- Guides and holds the sliding seat post of a power chair, which is set to four heights 20 mm apart.
- Datum: deck surface and the post's axis. The post is 50 mm square outside and 272 mm long to the seat's underside; at the lowest setting it stands on the deck.
- A 10 mm height pin crosses from left to right, 201 mm above the deck.
- An M8 clamp screw, whose thread is in a block welded on the rear left corner, comes in diagonally through that corner, 156 mm up, and pushes the post into the opposite corner. The clamped post must sit on its axis.
- Load at the foot: 400 N m fore and aft, with 1.5 kN down.
- 100 a year.

Precision box tube in S355, 55 × 55 × 2 mm, ordered without an inner weld bead, which would jam the post, leaves a 51 mm bore: 1 mm of play, enough for a coated post to slide. The screw takes that play up. Because it always pushes the post into the same corner, the tube is set 0.45 mm toward the screw on both axes, and the clamped post comes out centred. The pin holes are 0.45 mm off the tube's middle for the same reason.

The tube is 267 mm long, 5 mm short of the lowered seat. With the seat raised by 60 mm, 207 mm of post are still inside.

At the foot, 400 N m over 6,950 mm³ gives 58 MPa. The pin holes are 10.1 mm and go through both sides; 1.5 kN presses on their 2 mm walls with under 40 MPa. The screw's 9 mm hole goes through one corner only.

CAD program (build123d, mm):

```python
"""Post socket. x is to the right, y forward, z up; the origin is on the deck in the tube's middle, and the clamped post's axis is at x = y = 0.45."""

from math import acos, radians, sin, tan
from build123d import *

CLEAR = {2.9: 3.4, 3: 3.4, 3.5: 4, 3.9: 4.5, 4: 4.5, 5: 5.5, 6: 6.6, 8: 9}
COVER_AT = 184
COVER_T = 12
TRAY_X = COVER_AT + COVER_T
TRAY_Y = (-83, 115)
RAIL_X = 90
RAIL_Z = 105
COUPLING_T = 8
COUPLING_Y, REAR_TUBE = TRAY_Y[1] + COUPLING_T, (20, 20, 2)
RAIL, KNEE_Y, SPLAY = (30, 40, 2), 357, 36
RAIL_Y = COUPLING_Y + COUPLING_T
CHEEK_X = 176
OUTRIGGER_L = (CHEEK_X - RAIL_X) / sin(radians(SPLAY))
FOOT_TUBE = (25, 25, 2)
DECK_Z, DECK_T = RAIL_Z + RAIL[1] / 2, 4
DECK_TOP = DECK_Z + DECK_T
SOCKET = (55, 55, 2)
SOCKET_L = 267
POST = (50, 50, 3)
POST_SHIFT = 0.45
CLAMP_Z = 285
HEIGHT_PIN_Z = 330
HEIGHT_PIN_D = 10
PIVOT_GAP = 1.5
SEAT_TUBE = (25, 30, 2)
SEAT_X = 178
SEAT_Z = (405, 435)
SEAT_FRONT = 470
SEAT_IN = SEAT_X - SEAT_TUBE[0]
MOUNT_T = 4
PAN_TUBE = (20, 20, 1.5)
BACK_POST = (20, 20, 2)
BACK_POST_SPAN = (20, 400)
ARM_X = 273
ARM_PLATE_T = 10
CUT = Mode.SUBTRACT


def rounded_path(corners, closed):
    """Lines and tangent arcs through (point, radius) corners."""
    stops = []
    for k, (p, r) in enumerate(corners):
        if not r:
            stops.append((p, None, p))
            continue
        a, b = ((corners[(k + step) % len(corners)][0] - p).normalized() for step in (-1, 1))
        half = acos(a.dot(b)) / 2
        stops.append((p + a * (r / tan(half)), p + (a + b).normalized() * (r / sin(half) - r), p + b * (r / tan(half))))
    edges = []
    for k, (start, middle, end) in enumerate(stops):
        if middle is not None:
            edges.append(Edge.make_three_point_arc(start, middle, end))
        onward = stops[(k + 1) % len(stops)][0]
        if (closed or k + 1 < len(stops)) and (onward - end).length > 1e-6:
            edges.append(Edge.make_line(end, onward))
    return Wire(edges)


def outline(points):
    """A sketch from corners (x, y) or (x, y, radius)."""
    if sum(a[0] * b[1] - a[1] * b[0] for a, b in zip(points, points[1:] + points[:1])) < 0:
        points = points[::-1]
    return Face(rounded_path([(Vector(*p[:2]), p[2] if len(p) > 2 else 0) for p in points], True))


def rect(x0, x1, y0, y1, r=0):
    return outline([(x0, y0, r), (x1, y0, r), (x1, y1, r), (x0, y1, r)])


def centred(w, h, r=0):
    return rect(-w / 2, w / 2, -h / 2, h / 2, r)


def discs(d, points=((0, 0),)):
    return [Pos(*p) * Face(Wire.make_circle(d / 2)) for p in points]


def pad(sketch, z0, z1, plane=Plane.XY, mode=Mode.ADD):
    """Extrudes a sketch between two heights over a plane."""
    faces = [plane.offset(min(z0, z1)) * f for f in (sketch if isinstance(sketch, list) else [sketch])]
    return extrude(faces, amount=abs(z1 - z0), dir=plane.z_dir, mode=mode)


def holes(d, points, z0, z1, plane=Plane.XY):
    pad(discs(d, points), z0, z1, plane, CUT)


def box_tube(section, length, start=(0, 0), end=(0, 0)):
    """Box tube along z; each end is sawn at (mitre, bevel)."""
    w, h, wall = section
    pad(centred(w, h, 2 * wall), -2 * w, length + 2 * w)
    pad(centred(w - 2 * wall, h - 2 * wall, wall), -2 * w, length + 2 * w, mode=CUT)
    for z, (mitre, bevel), keep in ((0, start, Keep.TOP), (length, end, Keep.BOTTOM)):
        split(bisect_by=Plane((0, 0, z), z_dir=(-tan(radians(mitre)), -tan(radians(bevel)), 1)), keep=keep)


TUBES = {  # section, length, (mitre, bevel) at each end
    "rear_tube": (REAR_TUBE, 2 * TRAY_X),
    "base_rail": (RAIL, KNEE_Y - RAIL_Y, (0, 0), (-SPLAY / 2, 0)),
    "outrigger": (RAIL, OUTRIGGER_L, (SPLAY / 2, 0), (SPLAY - 90, 0)),
    "deck_tube": (RAIL, 2 * RAIL_X - RAIL[0]),
    "foot_tube": (FOOT_TUBE, 2 * CHEEK_X),
    "post_socket": (SOCKET, SOCKET_L),
    "seat_post": (POST, SEAT_Z[0] - MOUNT_T - DECK_TOP),
    "seat_rail": (SEAT_TUBE, SEAT_FRONT - 4),
    "seat_tube": (SEAT_TUBE, 2 * SEAT_IN),
    "pan_tube": (PAN_TUBE, 2 * SEAT_IN),
    "back_tube": (BACK_POST, 2 * SEAT_IN),
    "back_post": (BACK_POST, BACK_POST_SPAN[1] - BACK_POST_SPAN[0]),
    "arm_stub": (SEAT_TUBE, ARM_X - PIVOT_GAP - ARM_PLATE_T - SEAT_X),
}

with BuildPart() as socket:
    box_tube(*TUBES["post_socket"])
    holes(HEIGHT_PIN_D + 0.1, [(POST_SHIFT, HEIGHT_PIN_Z - DECK_TOP)], -SOCKET[0], SOCKET[0], Plane.YZ)
    holes(CLEAR[8], [(0, CLAMP_Z - DECK_TOP)], -SOCKET[0], 0, Plane.YZ.rotated((0, 0, 45)))

result = socket.part
```
